- Function: the fixed pivot on which two drumstick levers rock through 28°, each 120 times a minute.
- Datum: the middle plane between two side plates whose inner faces stand at ±62 mm.
- An M6 × 16 bolt comes through each plate, with 6 mm of steel under its head.
- Levers: 5 mm thick, centred at ±15.5 mm. Each has a bronze bush of 10 mm bore that reaches outward to 61.6 mm.
- The levers must keep apart, with a few tenths of end play.
- Load: up to 465 N at one lever when its stick hits a buffer; the two never strike together.
- Oiled by hand.
- Quantity: 200 a year.

Because both ends are bolted, the shaft can also space the plates. It is 124 mm long, with an M6 thread 15 mm deep in each end.

A 14 mm collar in the middle, from −12.9 to +12.9 mm, keeps the levers apart and leaves 0.1 mm at each. With the 0.4 mm between bush and plate, each lever has 0.5 mm of end play. The journals are 9.95 mm, a running fit in the 10 mm bushes.

Taken as simply supported, with 465 N on one lever, the moment is 465 × 46.5 × 77.5 / 124 = 13.5 N m, or 140 MPa in the journal. That calls for C45 and not soft bar. It is turned, tapped and blackened, which leaves the journals at size.

CAD program (FreeCAD, mm):

```python
"""Stick shaft."""

import FreeCAD as App
import Part
from FreeCAD import Vector

THICK = 5
PLAY = 0.2  # half of it lies between the collar and each lever
RUN = 0.05  # running clearance, off the pin
EDGE = 0.5  # lead-in chamfer
PITCH = {4: 0.7, 5: 0.8, 6: 1, 8: 1.25}
INNER_Y = 62  # side plates
STICK_Y = 15.5
BAR_D, BAR_SHOULDER_D, BAR_TAP = 10, 14, 15


def turned(points):
    """A body of revolution about z through (r, z) points."""
    section = Part.Face(Part.makePolygon([Vector(r, 0, z) for r, z in [*points, points[0]]]))
    return Part.makeSolid(section.revolve(Vector(0, 0, 0), Vector(0, 0, 1), 360))


def tap_drill_depth(d, depth):
    return depth + 2.5 * PITCH[d]


def tapped(d, depth):
    """The room of a blind tapped hole that goes down from z = 0."""
    core, floor = (d - PITCH[d]) / 2, -tap_drill_depth(d, depth)
    return turned([(0, 0), (d / 2, 0), (d / 2, -depth), (core, -depth), (core, floor), (0, floor - 0.6 * core)])


def shaft(steps, threads):
    """steps: (diameter, from z, to z), in order. Steps down and both ends are chamfered; threads: (size, depth, z) of the ends that are tapped."""
    points = [(0, steps[0][1])]
    for before, (d, z0, z1), after in zip([(0,), *steps], steps, [*steps[1:], (0,)]):
        points += [(d / 2 - EDGE, z0), (d / 2, z0 + EDGE)] if d - before[0] > 3 * EDGE else [(d / 2, z0)]
        points += [(d / 2, z1 - EDGE), (d / 2 - EDGE, z1)] if d - after[0] > 3 * EDGE else [(d / 2, z1)]
    body = turned(points + [(0, steps[-1][2])])
    for size, depth, z in threads:
        room = tapped(size, depth)
        room.Placement = App.Placement(Vector(0, 0, z), App.Rotation(Vector(1, 0, 0), 180 if z == steps[0][1] else 0))
        body = body.cut(room)
    return body


mid, d = STICK_Y - THICK / 2 - PLAY / 2, BAR_D - RUN

result = shaft([(d, -INNER_Y, -mid), (BAR_SHOULDER_D, -mid, mid), (d, mid, INNER_Y)], [(6, BAR_TAP, -INNER_Y), (6, BAR_TAP, INNER_Y)])
Part.show(result)
```
